Two of these close the top and bottom of a folded steel U-shaped shell for an indoor control box, so 240 are needed a year. Taking the shell's inner back face as datum, the space to close is 200.2 mm wide and 100.1 mm deep to the rim, where a door lies flat across it; the shell's inner back corners have a 1.5 mm radius. The wall becomes a permanent part of the shell, may reach no more than 20.5 mm along it before meeting a folded rim and an equipment panel, and must leave no straight opening over 2.5 mm.

The wall has to fill a rectangle and join three faces, so I make it a shallow tray: 1.52 mm DC01, laser cut, with flanges folded on the back and both sides. The flanges are 16 mm high, which gives the spot-welding electrodes a flat lap and stays within the 20.5 mm allowed.

Width is 199.86 mm, leaving 0.15 mm a side to slide the wall in before welding. Depth is 100.08 mm, so the free front edge ends level with the rim and the door closes on it.

A tray with generous corner notches would leave holes exactly where a probe could enter. Here the flanges run on into the back corners above the bends, until their nearest edges are 0.28 mm apart. The widest straight way left past them is under 2.2 mm, so a 2.5 mm probe stays out. Bends have one thickness inside radius.

The part in CadQuery (millimetres):

```python
"""End wall. Back edge on y = 0, flanges toward +z."""

import math

import cadquery as cq

W = 203.2
D = 101.6
T = 1.52
BEND_R = T
FOLD = BEND_R + T
END_LAP, END_PLAY = 16, 0.15  # spot-weld flanges of the end walls
END_W, END_D = W - 2 * T - 2 * END_PLAY, D - T
CORNER_GAP = 0.2  # each flange ends this far short of the other's inner face; the slit stays open
CORNER = T + CORNER_GAP

# Floor and side flanges, a sheet folded to a U
wall = (
    cq.Workplane("XZ", origin=(0, FOLD, 0))
    .moveTo(-END_W / 2, END_LAP)
    .lineTo(-END_W / 2, FOLD)
    .tangentArcPoint((FOLD, -FOLD))
    .lineTo(END_W / 2 - FOLD, 0)
    .tangentArcPoint((FOLD, FOLD))
    .lineTo(END_W / 2, END_LAP)
    .lineTo(END_W / 2 - T, END_LAP)
    .lineTo(END_W / 2 - T, FOLD)
    .tangentArcPoint((-BEND_R, -BEND_R))
    .lineTo(-END_W / 2 + FOLD, T)
    .tangentArcPoint((-BEND_R, BEND_R))
    .lineTo(-END_W / 2 + T, END_LAP)
    .close()
    .extrude(FOLD - END_D)
)

# Back flange with its bend
outer_mid = FOLD - FOLD * math.sqrt(0.5)
inner_mid = FOLD - BEND_R * math.sqrt(0.5)
back = (
    cq.Workplane("YZ")
    .moveTo(0, END_LAP)
    .lineTo(0, FOLD)
    .threePointArc((outer_mid, outer_mid), (FOLD, 0))
    .lineTo(FOLD, T)
    .threePointArc((inner_mid, inner_mid), (T, FOLD))
    .lineTo(T, END_LAP)
    .close()
    .extrude(END_W / 2 - FOLD, both=True)
)

# The flanges reach into the back corners and keep a probe out
back_reach = (
    cq.Workplane("XY", origin=(0, T / 2, FOLD))
    .rect(END_W - 2 * CORNER, T)
    .extrude(END_LAP - FOLD)
)
side_reach = (
    cq.Workplane("XY", origin=(0, CORNER + FOLD / 2, FOLD))
    .pushPoints([(-(END_W - T) / 2, 0), ((END_W - T) / 2, 0)])
    .rect(T, FOLD)
    .extrude(END_LAP - FOLD)
)

result = wall.union(back).union(back_reach).union(side_reach)
```
